This is the visible front of a small key box, fixed to a kitchen cabinet and worked with wet hands.

Five round keys, 23.5 mm across with a 26.5 mm flange behind the panel, sit on one horizontal line. From the panel's middle they are at -58, -25, 8, 56 and 89 mm. They need 0.6 mm of play all round. Their circuit board, 200 x 44 x 1.6 mm, is held 8 mm behind the panel on eight threaded M3 bosses, 16 mm above and below the keys' line at -78, -41.5, 24.5 and 72.5 mm from the middle, and no fixing may show in front. Behind the board a plug and a 6.8 mm cord need about 40 mm.

A separate 1 mm back closes the rear and both ends. Two 3.5 mm screws join it from below, 80 mm either side of the middle and 9 mm from the rear. Keep within 250 x 70 x 70 mm. It must match brushed stainless appliances. 2,000 a year.

Appearance and wet hands point to 304 stainless steel, 1 mm thick and brushed. The panel is one sheet bent to a U, so front, top and underside have no joint where water could enter from above.

It is 230 mm long and 55 mm high, which takes the 200 x 44 mm board. The depth follows from the stack: 1 of panel, 8 of boss, 1.6 of board, about 43 for plug and cord and 1 of back make 55 mm.

The key holes are 24.7 mm, which gives the 0.6 mm of play and is still smaller than the keys' flanges. Between neighbours 33 mm apart, 8.3 mm of metal remains.

The bosses are stud welded to the inside, so the front needs no screw holes. The only other holes are two of 3.8 mm in the underside, out of sight. With two equal bends, the part needs just a laser and a press brake, besides the stud welding.

CAD program (OpenSCAD, mm):

```openscad
// Key panel, drawn without the eight bosses that are welded inside its front.

$fn = 96;

SIDES = [-1, 1];
T = 1;  // sheet, bent with an inside radius of one thickness
CLEAR = 3.8;
KEYBOX_L = 230;
KEYBOX_S = 55;
KEY_D = 23.5;
KEY_PLAY = 0.6;
KEY_X = [-58, -25, 8, 56, 89];

s = KEYBOX_S / 2;
eps = 0.01;

// Section from front to back, with its two front corners rounded
module section(front, back, height, r) {
    hull() {
        for (side = SIDES)
            translate([front + r, side * (height / 2 - r)])
                circle(r);
        translate([front + r, -height / 2])
            square([back - front - r, height]);
    }
}

module panel() {
    rotate([90, 0, 90])
        linear_extrude(KEYBOX_L, center = true)
            difference() {
                section(-s, s, KEYBOX_S, 2 * T);
                section(-s + T, s + eps, KEYBOX_S - 2 * T, T);
            }
}

difference() {
    panel();

    // Key holes in the front
    for (x = KEY_X)
        translate([x, -s - eps, 0])
            rotate([-90, 0, 0])
                cylinder(h = 2 * T + eps, r = KEY_D / 2 + KEY_PLAY);

    // Screw holes in the bottom
    for (side = SIDES)
        translate([side * 80, s - 9, -s - eps])
            cylinder(h = 2 * T + eps, d = CLEAR);
}
```
